Please design the housing in which a cart's steering kingpin turns. Datum is the top of the deck, a 10 mm steel plate with a 64.4 mm hole and four M8 threads on an 82 mm circle.

Two sealed 6205 bearings (25 x 52 x 15) sit on the kingpin: the lower from 6 mm below the datum to 9 above, the upper from 53 to 68 above. A sleeve joins their inner rings. The steered yoke turns 18 mm below the datum, the kingpin's collar, 45 mm across, 12 mm below it, and a lever sweeps 71 mm above it.

At rest the front wheels push up with 770 N. When the steering swings into its end stop, up to 3.2 kN acts sideways, 42 mm below the datum. The housing must come off for service without cutting. Dry indoor use; 400 a year.

Side load governs. Over the 59 mm between bearing centres, 3.2 kN becomes 5.6 kN at the lower bearing and 2.4 kN at the upper. One solid piece holds both seats, turned from both ends in free-cutting steel; as it is screwed on, it need not be weldable.

- The body is 64 mm outside, which leaves 6 mm of wall round each seat. It fills the deck's hole down to the underside and ends 3 mm below the lever.
- Between the seats the bore narrows to 46 mm. The lower shoulder takes the wheels' upward push, the upper one holds the yoke when the cart is lifted.
- The seats are 0.02 mm under 52, so the outer rings stay put.
- A flange 100 mm across and 10 thick lies on the deck. The stop's 134 N·m and the wheels' upward push together pull about 1 kN on the most loaded M8 screw.

Zinc plating is enough indoors.

The part in FreeCAD (millimetres):

```python
"""Kingpin housing. z = 0 is the floor; the datum, the deck's top, lies at z = 232."""

import math
import FreeCAD as App
import Part
from FreeCAD import Vector

CLEAR = {3: 3.4, 4: 4.5, 5: 5.5, 6: 6.6, 8: 9, 10: 11, 12: 13.5}  # clearance holes by thread
LEAD = 0.5  # lead-in chamfer
SEAT_FIT = 0.02
BEARINGS = {"608": (8, 22, 7), "6001": (12, 28, 8), "6204": (20, 47, 14), "6205": (25, 52, 15)}  # bore, outside, width
PLATE_T = 10
DECK_Z = 222
DECK_TOP = DECK_Z + PLATE_T
KING_SEATS = (226, 285)
HOUSING_D, HOUSING_FLANGE_D, HOUSING_PCD, HOUSING_TOP = 64, 100, 82, 300


def polar(r, angle):
    return Vector(r * math.cos(math.radians(angle)), r * math.sin(math.radians(angle)), 0)


def turned(*points):
    """Half the section of a round piece about z, as (diameter, z); a third number chamfers that corner."""
    corners = [Vector(p[0] / 2, 0, p[1]) for p in points]
    outline = []
    for i, p in enumerate(points):
        corner = corners[i]
        if len(p) > 2:
            for neighbour in (corners[i - 1], corners[(i + 1) % len(corners)]):
                outline.append(corner + (neighbour - corner).normalize() * p[2])
        else:
            outline.append(corner)
    return Part.Face(Part.makePolygon(outline + outline[:1]))


HOUSING_SCREWS = [polar(HOUSING_PCD / 2, 45 + 90 * k) for k in range(4)]

seat, width = BEARINGS["6205"][1] - SEAT_FIT, BEARINGS["6205"][2]
low, high, flange = KING_SEATS[0] + width, KING_SEATS[1], DECK_TOP + PLATE_T
section = turned((seat, DECK_Z, 1), (HOUSING_D, DECK_Z, 1), (HOUSING_D, DECK_TOP), (HOUSING_FLANGE_D, DECK_TOP, LEAD), (HOUSING_FLANGE_D, flange, 1), (HOUSING_D, flange),
                 (HOUSING_D, HOUSING_TOP, 1), (seat, HOUSING_TOP, 1), (seat, high), (seat - 6, high), (seat - 6, low), (seat, low))
housing = section.revolve(Vector(0, 0, 0), Vector(0, 0, 1), 360)
housing = housing.cut([Part.makeCylinder(CLEAR[8] / 2, HOUSING_TOP, p) for p in HOUSING_SCREWS])

result = housing
Part.show(result)
```
